A coil in a magnet's gap balances the load in our laboratory balance. Its former carries 560 turns of 0.127 mm enamelled wire and hangs under a lever 6 mm wide, from an M2.5 thread on the coil's axis.

Depths are from the lever's underside. The inner pole is 22 mm across and lies 2.5 to 6.5 mm down, with a 7 mm hole in its middle. The outer pole is a bore of 30 mm, and its floor is 13 mm down. The field between them is about 0.25 T.

The lever swings 0.0124 rad either way about a line 36 mm to the side and 7.5 mm above its underside. Nothing may rub, and the swing should be damped without extra parts. Both leads rise beside the lever, on the pivot's side. The coil pushes with 0.22 N at most and stays at 15 to 25 °C. Plan for 3,000 a year.

The gap is 4 mm wide, and wire, wall and air must share it. From inside to outside I give 0.6 mm to air, 0.8 mm to the wall, 1.8 mm to the wire and 0.8 mm to air. At full swing the lower rim, 15.9 mm below the pivot, shifts 15.9 x 0.0124 = 0.2 mm, which leaves 0.4 mm inside.

The former is a cup turned from aluminium. Its wall is a closed conducting ring, so movement in the field induces a current that damps the lever. A plastic former wouldn't do that.

The groove is 6.2 mm high and centred on the pole, 1.1 mm beyond it at top and bottom, while the coil moves only 0.45 mm. It is 1.8 mm deep and must hold 560 wires, each about 0.14 mm thick with single-build enamel. Stacked squarely, 12 layers of 44 would make only 528. If each layer lies in the hollows of the one below, 13 layers of 44 and 43 by turns make 566 and are 0.14 + 12 x 0.121 = 1.6 mm thick. So the wire must be single-build and wound in neat, nested layers. Heavy-build wire, about 0.152 mm thick, would need 14 such layers of 40, which are 0.152 + 13 x 0.132 = 1.87 mm thick and overfill the groove.

The lid is 1 mm thick, with a 2.7 mm hole for the screw, whose head dips into the pole's hole. A notch in the upper flange lets the leads out clear of the lever.

The part in build123d (millimetres):

```python
"""Coil former. Hangs from z = 0."""

from build123d import *

CUT = Mode.SUBTRACT
FORMER_BORE, COIL_D, COIL_H, FORMER_H, FORMER_T, FORMER_LID = 23.2, (24.8, 28.4), 6.2, 8.4, 0.8, 1
LEAD_NOTCH, LEAD_NOTCH_D = (-5.5, -13), 3.175


def bore(at, along, d, depth, point=False):
    hole = Solid.make_cylinder(d / 2, depth, Plane(at, z_dir=along))
    return hole + Solid.make_cone(d / 2, 0, 0.3 * d, Plane(Vector(at) + Vector(along) * depth, z_dir=along)) if point else hole


def rounded(points):
    """A face from corners (u, v) or (u, v, radius)."""
    with BuildSketch(mode=Mode.PRIVATE) as sketch:
        Polygon(*[p[:2] for p in points], align=None)
        for u, v, r in (p for p in points if len(p) > 2):
            fillet(sketch.vertices().sort_by_distance((u, v, 0))[0], r)
    face = sketch.face()
    return face if face.normal_at().Z > 0 else -face


def turned(points):
    return Solid.revolve(Plane.XZ * rounded(points), 360, Axis.Z)


FLEX_BORE = 2.7

r0, r1, low = COIL_D[0] / 2, COIL_D[1] / 2, FORMER_T - FORMER_H
with BuildPart() as former:
    add(turned([(FLEX_BORE / 2, 0), (r1, 0), (r1, low + COIL_H), (r0, low + COIL_H), (r0, low), (r1, low), (r1, -FORMER_H),
                (FORMER_BORE / 2, -FORMER_H), (FORMER_BORE / 2, -FORMER_LID), (FLEX_BORE / 2, -FORMER_LID)]))
    add(bore((*LEAD_NOTCH, 0), (0, 0, -1), LEAD_NOTCH_D, 2), mode=CUT)

result = former.part
```
